- Inner half of a toy robot's left thigh, between a driven hip and a knee servo. Datum: hip axis on the seam plane; x back, y up the leg, z outward.
- Hip shaft: end face at z = −8.5, then a key 1.2 mm long, 13.9 mm round and 11.4 mm across flats facing x. It takes two 2 mm screws at y = ±4.7 and brings six wires through a 5.2 mm bore.
- An 18 mm fixed bush ends at z = −8.65. The pelvis lies beyond z = −14.3 and above y = 10.3, over ±35° of swing.
- Outer half: 2 mm screws at (±4.2, −13.2).
- Knee servo, 23 × 12 × 15 mm: shaft at y = −35.5, tail up to y = −18, z = ±7.5; its lead leaves at the tail.
- Knee housing: a 2 mm web centred on the seam, with a 2.7 mm hole at (−9.7, −24) and a slot at (9.7, −24), 2.9 mm long in x and 2.7 mm high.
- Shin: a 19 mm round ear about the knee axis, beyond z = −7.8.
- 0.25 N m at each joint.
- Needed: 30,000 a year.

Two torques of 0.25 N m pass through this shell, one at the hip and one at the servo, so it is structure as well as skin. I mould it in ABS with 2 mm walls, drawn inward from the seam.

At the hip the floor is thickened to 3 mm for the two screws; the key takes 1.2 mm of that, which leaves 1.8 mm under their heads. The shaft's flats sit in a keyed recess, so the screws only clamp and don't carry the torque alone. A 23 mm conical recess lets the thigh come in over the fixed bush, and the shell stops 13 mm from the seam, 1.3 mm short of the pelvis.

A cradle grips the servo's tail, with small crush ribs that take out the play, and a notch 2.8 mm wide frees the lead. Two pins, growing from 2.65 to about 2.75 mm, go tightly through the knee housing's holes and on into the outer half.

The screw bosses end in 0.8 mm spigots that line up the halves. A 19.8 mm scallop clears the shin's ear.

CAD program (FreeCAD, mm):

```python
"""Thigh inner left."""

import math
import FreeCAD as App
import Part
from FreeCAD import Vector

SIDES = (1, -1)  # left and right, outer and inner, or front and back
CENTRE = (0, 0)


def oblong(x0, x1, y0, y1, r=0):
    (x0, x1), (y0, y1) = sorted((x0, x1)), sorted((y0, y1))
    return [(x0, y0, r), (x1, y0, r), (x1, y1, r), (x0, y1, r)]


def shifted(corners, x=0, y=0):
    return [(a + x, b + y, r) for a, b, r in corners]


def both(*points):
    """Each point, and its mirror image across x = 0."""
    return [(s * x, y) for x, y in points for s in SIDES]


SHELL_DRAFT, RIB_DRAFT, PIN_DRAFT = 1, 0.7, 0.55
POD_LEAN = 0.04
LEG_WALL = 2.0
RIB = 1.2
FIT = 0.1  # play a side round what lies still
LEAD_IN = 0.3
GRIP = 0.04  # by how much a light press is tight
CRUSH_D = 0.8  # ribs that take a servo's play out of its pocket
PILOT_D = 1.6
CLEAR_D = 2.3
BOSS_D, SPIGOT = 4.4, 0.8
SERVO_W, SERVO_H, SERVO_NOSE, SERVO_TAIL = 12, 15, 5.5, 17.5
THIGH_L = 35.5
KNEE = (0, -THIGH_L)
THIGH_RIM = [(-15.3, -28, 1.5), (0, -33.5, 3), (14.5, -27.5, 1.5), (15, -11, 50), (8, 9.3, 9.5), (-7.8, 9.3, 9.5), (-14.6, -11, 50)]
THIGH_CROWN = [(-10.2, -27.6, 1.2), (0, -31.5, 3), (9.6, -27.2, 1.2), (10, -11, 40), (5.6, 4.2, 5), (-5.6, 4.2, 5), (-9.8, -11, 40)]
THIGH_OUT, THIGH_IN = 12.4, 13
HIP_SEAT, HIP_RECESS_D, HIP_KEY, HIP_PAD = -8.5, 23, 1.2, 1
THIGH_SCREWS = both((4.2, -13.2))  # they join the thigh's two halves
LINK_PINS, LINK_PIN_D, LINK_WEB = both((9.7, 11.5)), 2.8, 1  # from the knee
WIRE_NOTCH = 1.4
LINK_R = 10.3
LINK_HALF = SERVO_H / 2
EAR_D = 19
HIP_JOURNAL, HIP_FLATS, HIP_BORE = 14, 11.4, 5.2
HIP_SCREWS = [(0, -4.7), (0, 4.7)]


def inset(corners, by):
    """Corners (x, y, radius), counter-clockwise, with every side moved inward."""
    out = []
    for a, b, c in zip(corners[-1:] + corners[:-1], corners, corners[1:] + corners[:1]):
        p = Vector(b[0] - a[0], b[1] - a[1], 0).normalize()
        q = Vector(c[0] - b[0], c[1] - b[1], 0).normalize()
        move = Vector(-p.y - q.y, p.x + q.x, 0) * (by / (1 + p.dot(q)))
        out.append((b[0] + move.x, b[1] + move.y, b[2] and max(b[2] - by * math.copysign(1, p.cross(q).z), 0.3)))
    return out


def outline(corners, z):
    """A closed wire of lines and tangent arcs, at height z."""
    turns = []
    for a, b, c in zip(corners[-1:] + corners[:-1], corners, corners[1:] + corners[:1]):
        p, q = Vector(b[0] - a[0], b[1] - a[1], 0), Vector(c[0] - b[0], c[1] - b[1], 0)
        length, half_turn = p.Length, p.getAngle(q) / 2
        turns.append((Vector(b[0], b[1], z), p.normalize(), q.normalize(), length, b[2] * math.tan(half_turn), half_turn))
    room = [min(1, 0.97 * t[3] / max(s[4] + t[4], 1e-9)) for s, t in zip(turns[-1:] + turns[:-1], turns)]
    ends, edges = [], []
    for k, (at, p, q, _, tangent, half_turn) in enumerate(turns):
        reach = tangent * min(room[k], room[(k + 1) % len(room)])
        middle = at
        if reach > 0:
            middle = at + (q - p).normalize() * (reach * math.tan(half_turn / 2))
        ends.append((at - p * reach, middle, at + q * reach, reach))
    for (a, middle, b, reach), following in zip(ends, ends[1:] + ends[:1]):
        if reach > 0:
            edges.append(Part.Arc(a, middle, b).toShape())
        edges.append(Part.LineSegment(b, following[0]).toShape())
    return Part.Wire(edges)


def slab(corners, z0, z1, draft=RIB_DRAFT):
    """The outline at z0, which grows by the draft toward z1."""
    if not draft:
        return Part.Face(outline(corners, z0)).extrude(Vector(0, 0, z1 - z0))
    grown = inset(corners, -abs(z1 - z0) * math.tan(math.radians(draft)))
    return Part.makeLoft([outline(corners, z0), outline(grown, z1)], True, True)


def post(at, d, z0, z1, draft=RIB_DRAFT):
    """A round of diameter d at z0, which grows by the draft toward z1."""
    height = abs(z1 - z0)
    base = Vector(at[0], at[1], min(z0, z1))
    if not draft:
        round_ = Part.makeCylinder(d / 2, height, base)
    else:
        low, high = d / 2, d / 2 + height * math.tan(math.radians(draft))
        if z1 < z0:
            low, high = high, low
        round_ = Part.makeCone(low, high, height, base)
    # the seam is turned away from the axes
    return round_.rotated(base, Vector(0, 0, 1), math.degrees(math.atan2(0.8, 0.6)))


def peg(at, d, tip, root, draft=0):
    """A pin, spigot or journal with a lead-in at its tip."""
    pin = post(at, d, tip, root, draft)
    return pin.makeChamfer(LEAD_IN, [min(pin.Edges, key=lambda e: abs(e.CenterOfMass.z - tip))])


def flatted(d, across, z0, z1, draft=0):
    """A round with two flats, which face along x."""
    return post(CENTRE, d, z0, z1, draft).common(slab(oblong(-across / 2, across / 2, -d, d), z0, z1, draft))


def quarter(full, steps, last=1.0):
    """Points (inward, upward) at even steps along a quarter of a superellipse; full: its two exponents."""
    angles = [math.pi / 2 * (k / 400) ** 2 * (3 - k / 200) for k in range(400)]
    fine = [(1 - math.cos(t) ** (2 / full[0]), math.sin(t) ** (2 / full[1])) for t in angles] + [(1, 1)]
    fine = [p for p in fine if p[0] <= last]
    run = [0]
    for a, b in zip(fine, fine[1:]):
        run.append(run[-1] + math.dist(a, b))
    points = []
    for k in range(steps + 1):
        s = run[-1] * k / steps
        i = min(sum(r <= s for r in run), len(run) - 1)
        part = (s - run[i - 1]) / (run[i] - run[i - 1])
        points.append(tuple(a + (b - a) * part for a, b in zip(fine[i - 1], fine[i])))
    return points


def pod(rim, crown, height, wall=0.0, full=(2, 4)):
    """A half shell's body, lofted from its rim on z = 0 to its flat crown at height (negative: below).
    With wall: the room inside it."""
    side, sections = math.copysign(1, height), []
    rim, crown = inset(rim, wall), inset(crown, 0.35 * wall)
    for inward, upward in quarter(full, 12, 0.97):
        f = (1 - POD_LEAN) * inward + POD_LEAN * upward
        level = [tuple(a + (b - a) * f for a, b in zip(p, q)) for p, q in zip(rim, crown)]
        drafted = inset(level, abs(height) * upward * math.tan(math.radians(SHELL_DRAFT)))
        sections.append(outline(drafted, side * (abs(height) - wall) * upward))
    return Part.makeLoft(sections, True, False, False, 8)


def pilots(points, tip, end):
    mouth = tip + math.copysign(LEAD_IN, end - tip)
    return [hole for p in points for hole in (post(p, PILOT_D, mouth, end, -PIN_DRAFT), post(p, PILOT_D, mouth, tip, 30))]


def servo_plan(play=0.0):
    """A servo seen along its shaft; its tail points to +y."""
    x = SERVO_W / 2
    return inset([(-x, -SERVO_NOSE, 3), (x, -SERVO_NOSE, 3), (x, SERVO_TAIL, 1), (-x, SERVO_TAIL, 1)], -play)


def crush_ribs(stations, tip, root):
    """Along both flanks of a servo: clear of it at their tips, and tight at their roots."""
    grow = 2 * abs(root - tip) * math.tan(math.radians(RIB_DRAFT))
    return [post(p, CRUSH_D - grow, tip, root) for p in both(*((SERVO_W / 2 + CRUSH_D / 2 - GRIP, y) for y in stations))]


def lead_notch():
    """Lets a leg servo's lead out through the end of its cradle."""
    return slab(oblong(-WIRE_NOTCH, WIRE_NOTCH, SERVO_TAIL - 1, SERVO_TAIL + 2), 0.4 - LINK_HALF, 0)


def thigh_body(wall=0.0):
    body = pod(THIGH_RIM, THIGH_CROWN, -THIGH_IN, wall)
    return body.cut(post(CENTRE, HIP_RECESS_D + wall, HIP_SEAT + wall, -20, 40))


def thigh_mouth():
    """Where the knee link leaves the thigh."""
    return slab(shifted(oblong(-LINK_R - 0.2, 11, -5, 9.5, 1), *KNEE), -(LINK_HALF + FIT), 0)


def thigh_scallop():
    return post(KNEE, EAR_D + 0.8, -LINK_HALF, -16)


def make_thigh_inner_left():
    pins, root = [(x, y - THIGH_L) for x, y in LINK_PINS], -14
    knee = Vector(KNEE[0], KNEE[1], 0)
    cradle = slab(shifted(oblong(-SERVO_W / 2 - 1.5, SERVO_W / 2 + 1.5, 12.6, SERVO_TAIL + 1.4, 0.5), *KNEE), -2, root)
    ribs = [cradle]
    ribs += [post(p, 4.8, -(LINK_WEB + 0.05), root) for p in pins]
    ribs += [post(p, BOSS_D, 0, root) for p in THIGH_SCREWS]
    ribs += [post(CENTRE, HIP_JOURNAL + 2, HIP_SEAT + LEG_WALL + HIP_PAD, root)]
    ribs += [slab(oblong(x - RIB / 2, x + RIB / 2, y, 12), -1.5, root) for x, y in THIGH_SCREWS]
    pocket = [
        slab(shifted(servo_plan(FIT), *KNEE), -(LINK_HALF + FIT), 0),
        slab(shifted(oblong(-4.8, 4.8, 10, SERVO_TAIL - 1.2, 0.5), *KNEE), -(THIGH_OUT - LEG_WALL - FIT), 0),
    ]

    half = thigh_body().cut(thigh_body(LEG_WALL).cut(ribs)).removeSplitter()
    half = half.cut([*pocket, thigh_mouth(), thigh_scallop()]).removeSplitter()
    half = half.fuse([rib.translated(knee) for rib in crush_ribs([SERVO_TAIL - 3.2], -2, -(LINK_HALF + 2 * FIT))]).removeSplitter()
    half = half.fuse([
        *(peg(p, BOSS_D, SPIGOT, 0) for p in THIGH_SCREWS),
        *(peg(p, LINK_PIN_D - 0.15, 3, -2, PIN_DRAFT) for p in pins),
    ]).removeSplitter()
    half = half.cut([
        *pilots(THIGH_SCREWS, SPIGOT, -7.5),
        lead_notch().translated(knee),
        flatted(HIP_JOURNAL + FIT, HIP_FLATS + FIT, HIP_SEAT - 1, HIP_SEAT + HIP_KEY),
        post(CENTRE, HIP_BORE, HIP_SEAT, 0, 0),
        *(post(p, CLEAR_D, HIP_SEAT, 0, 0) for p in HIP_SCREWS),
    ])
    return half.removeSplitter()


result = make_thigh_inner_left()
Part.show(result)
```
